The owner starts and stops a pool-floor robot with a button in its underside. The button also seals the dry can there. Datum: the can's underside, heights inward.

- Wall: 3.5 mm thick, hole 31.3 mm across.
- Clamp inside: presses a sealing flange to 2.5 mm, and to 2 mm under a bead at 16.5 to 17.7 mm radius. Its sleeve, 13.7 mm in radius, enters the button, and its cup backs the button at 2.2 mm height, except within 6 mm of the axis.
- Screw posts leave 20 mm radius free.
- Switch: on the axis, tip at 7 mm, works at 5 N.
- Water at 5 m must not work it.
- A lamp behind must show through.
- It must be found by touch and not stick out.
- 30,000 a year.

Silicone seals, flexes and lets the lamp shine through, so one pressed piece replaces button, gasket and window.

The flange is 38 mm across and 2.5 mm thick. The clamp's bead squeezes it by 0.5 mm, a fifth of its thickness, and makes the seal.

The face lies 0.8 mm inside the underside, in a dish of 12 mm radius. A ring 0.5 mm high guides the finger and still doesn't stick out. The skin is 1.4 mm thick and rests on the clamp's cup, so only the middle 12 mm can give.

A plunger about 5 mm thick ends 0.4 mm short of the switch. At 5 m the water presses on the plunger's area and on the free skin round it. Half of the skin's load goes to the cup, which leaves about 3 N for a switch that needs 5 N.

The model, in FreeCAD:

```python
"""Button membrane. Silicone cap with a sealing flange, a dished face with a ring to find it by, and a plunger inside; the lamp shines through it. Z points into the can, whose underside lies at Z = 10."""

import FreeCAD as App
import Part
from FreeCAD import Vector

BELLY_Z = 10
CAN_WALL = 3.5
CAN_FLOOR_Z = BELLY_Z + CAN_WALL
BUTTON_D, BUTTON_FLANGE_D, BUTTON_FLANGE_T = 31, 38, 2.5
BUTTON_FACE_Z, BUTTON_SKIN, BUTTON_DISH_R = BELLY_Z + 0.8, 1.4, 12
CLAMP_Z = 20
CLAMP_T = 2
BUTTON_GAP = 0.4
SWITCH_H = 5


def outline(points):
    corners = [Vector(x, 0, z) for x, z in points]
    return Part.Face(Part.makePolygon(corners + corners[:1]))


def turn(points):
    """Revolves an outline of (r, z) about Z."""
    return outline(points).revolve(Vector(0, 0, 0), Vector(0, 0, 1), 360)


r, face, tip = BUTTON_D / 2, BUTTON_FACE_Z, CLAMP_Z + CLAMP_T - SWITCH_H - BUTTON_GAP
result = turn([(0, face), (4.6, face), (4.9, face - 0.5), (6, face - 0.5), (6.3, face), (BUTTON_DISH_R - 0.5, face), (BUTTON_DISH_R, BELLY_Z), (r - 0.4, BELLY_Z), (r, BELLY_Z + 0.4),
               (r, CAN_FLOOR_Z), (BUTTON_FLANGE_D / 2, CAN_FLOOR_Z),
               (BUTTON_FLANGE_D / 2, CAN_FLOOR_Z + BUTTON_FLANGE_T), (r - 1.5, CAN_FLOOR_Z + BUTTON_FLANGE_T), (r - 1.6, face + BUTTON_SKIN), (2.6, face + BUTTON_SKIN), (2.2, tip), (0, tip)])

Part.show(result)
```
